An upright rod must feel where a withdrawable breaker stands, and block closing between its two end positions. Heights count from the floor.

Under the rod a rail, 4.8 mm thick, slides 200 mm lengthwise. Its notches are 129 mm high and its top 142 mm, joined by flanks of 45 degrees.

Two plastic bushes of 9.525 mm bore guide the rod, at 156 to 162 and 398 to 404 mm. Between them, with the rod down:

- a return spring, 15.5 mm outside, pushes down on it at 351 mm with 18 N, and 29 N when it is up;
- a stirrup with 9.7 mm holes is held up against it at 304 mm, by a 12.5 mm spring that stands on it at 305 mm and gives up to 7 N.

The trip lever's arm lies at 425 mm. It must be free when the rod is down, and lifted at least 12 mm when it is up.

The rod is pushed in from below, through bushes, springs and stirrup. Indoor use, 1,500 a year.

The rod follows a rail at its foot and works a stirrup and a lever above, so its lengths matter more than its strength. Even 40 N sideways, 27 mm below the lower bush, bends it with only 40 x 27 / 80 = 14 MPa.

I take bright C45 bar, ground centreless to 9.325 mm and zinc-plated. That leaves 0.2 mm of play in the bushes, so the spring can bring it down.

The foot is rounded almost to a half ball, and climbs the flanks in either direction without an edge that could catch.

It has no collar, since it must pass through both bushes from below. Two grooves of 8 mm diameter, from 304 and 350 mm up, take clips of 1 mm once it is in place: one for the stirrup and its spring, one for the return spring.

The top ends at 424.8 mm. It stands 0.2 mm clear of the trip lever when down, and lifts it by 12.8 mm when up.

The model, in build123d:

```python
"""Interlock rod. From 2.5 off the test or service position its stirrup bars the close shaft; from 10 it also holds the trip shaft turned."""

from math import radians, sin, tan
from build123d import *

T_SHIELD = 1.9
CLIP = {3.2: (7, 0.6), 4: (9, 0.7), 6: (12, 0.7), 8: (16, 1), 9: (18.5, 1.1), 12: (23, 1.3)}  # DIN 6799 by groove: outside, thickness
PIN_D = 12
BUTTON_Z = 394
INTERLOCK_D = 9.525
INTERLOCK_LIFT = 13
RAIL_Z = (112, 142)
ROD_PLAY = 0.2
RELEASE_Y = 45
RELEASE_ARM = 35
RELEASE_W = 8
TRIP_SHAFT, CLOSE_SHAFT = (RELEASE_Y, BUTTON_Z + RELEASE_ARM), (RELEASE_Y, BUTTON_Z - RELEASE_ARM)
INTERLOCK_CLIP_Z = 350
BLOCK_PIN_L = 60
BLOCK_GAP = 1
BLOCK_TIP = CLOSE_SHAFT[1] + PIN_D / 2 - BLOCK_PIN_L
STIRRUP_Z = (BLOCK_TIP - BLOCK_GAP - T_SHIELD, 338)
STIRRUP_CLIP_Z = STIRRUP_Z[0] + T_SHIELD


def outline(*corners):
    """A face within corners (u, v) or (u, v, radius)."""
    turns = []
    for before, corner, after in zip(corners[-1:] + corners[:-1], corners, corners[1:] + corners[:1]):
        point = Vector(corner[:2])
        if len(corner) == 2 or not corner[2]:
            turns.append([point])
            continue
        back, on = (Vector(before[:2]) - point).normalized(), (Vector(after[:2]) - point).normalized()
        half = radians(back.get_angle(on)) / 2
        run, rise = corner[2] / tan(half), corner[2] / sin(half) - corner[2]
        turns.append([point + back * run, point + (back + on).normalized() * rise, point + on * run])
    edges = []
    for turn, following in zip(turns, turns[1:] + turns[:1]):
        if len(turn) == 3:
            edges.append(Edge.make_three_point_arc(*turn))
        if (following[0] - turn[-1]).length > 1e-6:
            edges.append(Edge.make_line(turn[-1], following[0]))
    return Face(Wire(edges))


def panel(us, vs, radius=0):
    """A rectangle between two values of u and two of v."""
    return outline((us[0], vs[0], radius), (us[1], vs[0], radius), (us[1], vs[1], radius), (us[0], vs[1], radius))


def spin(face, mode=Mode.ADD, plane=Plane.XZ):
    """Revolves a section in (radius, height) about the plane's upright axis."""
    with BuildSketch(plane) as profile:
        add(face)
    revolve(profile.sketch, Axis(plane.origin, plane.y_dir), mode=mode)


def clip_groove(size, start):
    """The groove for a DIN 6799 clip that lies from start upward."""
    spin(panel((size / 2, size), (start, start + CLIP[size][1] + 0.05)), Mode.SUBTRACT)


def feeler_rod(top, *clips):
    """Its round foot rides on a rail of the front beam; z counts from the floor."""
    radius, foot = (INTERLOCK_D - ROD_PLAY) / 2, RAIL_Z[1] - INTERLOCK_LIFT
    with BuildPart() as rod:
        spin(outline((0, foot), (radius, foot, radius - 0.1), (radius, top - 0.5), (radius - 0.5, top), (0, top)))
        for z in clips:
            clip_groove(8, z)
    return rod.part


result = feeler_rod(TRIP_SHAFT[1] - RELEASE_W / 2 - 0.2, STIRRUP_CLIP_Z, INTERLOCK_CLIP_Z)
```
